While a chamber is pumped down, air presses a magnetic-fluid seal of 0.8 kg up against its roof; once the chamber is vented, the seal would drop 1 mm on to a collar of the turning shaft, 142 mm in diameter, and a ring must hold it up. The housing's bore there is 165 mm and leaves 5 mm of height between the seal's lower pole ring, 135.2 to 165 mm in diameter, and a crossed roller bearing, whose fixed outer ring begins at 148.7 mm and whose inner ring turns. The pole ring's flux should stay out of the bearing; the place is in air, up to 80 °C, and 150 rings are needed a year.

The seal weighs only 0.8 x 9.81 = 8 N, so magnetism and fit decide this part. A ring of magnetic steel would lead the pole ring's flux straight into the bearing. I use 304, which hardly conducts it, turned from hollow bar and parted off.

It is 4.9 mm high in the 5 mm space. The bearing therefore seats on the housing and not on the spacer, and the seal can drop by no more than 0.1 mm. The outside is 164.9 mm, a loose fit in the bore.

The bore is 156 mm. The ring then stands on the bearing's fixed ring alone, more than 3.6 mm outside anything that turns, and still supports the pole ring's rim over a width of 4.45 mm.

CAD program (FreeCAD, mm):

```python
"""Main seal spacer."""

import FreeCAD as App
import Part
from FreeCAD import Vector

SPACER_PLAY = 0.1
SUPPORT_H = 53
SUPPORT_ROOF = 6
MAIN_BEARING = (120, 180, 25)  # bore, outside, width
MAIN_SEAL, SHAFT_SEAL = (135, 165, 6), (25, 42, 5)  # track, seat, width of a pole ring
MAGNETS = {MAIN_SEAL: (142, 158, 5), SHAFT_SEAL: (30, 40, 3)}  # bore, outside, width
SEAL_H = {seal: 2 * seal[2] + magnet[2] for seal, magnet in MAGNETS.items()}
SEAL_SPACER_BORE = {MAIN_SEAL: 156, SHAFT_SEAL: 37}


def ring(bore, outside, height):
    body = Part.makeCylinder(outside / 2, height)
    hole = Part.makeCylinder(bore / 2, height + 2, Vector(0, 0, -1))
    return body.cut(hole)


seal = MAIN_SEAL
room = SUPPORT_H - SUPPORT_ROOF - MAIN_BEARING[2]

result = ring(SEAL_SPACER_BORE[seal], seal[1] - SPACER_PLAY, room - SEAL_H[seal] - SPACER_PLAY)
Part.show(result)
```
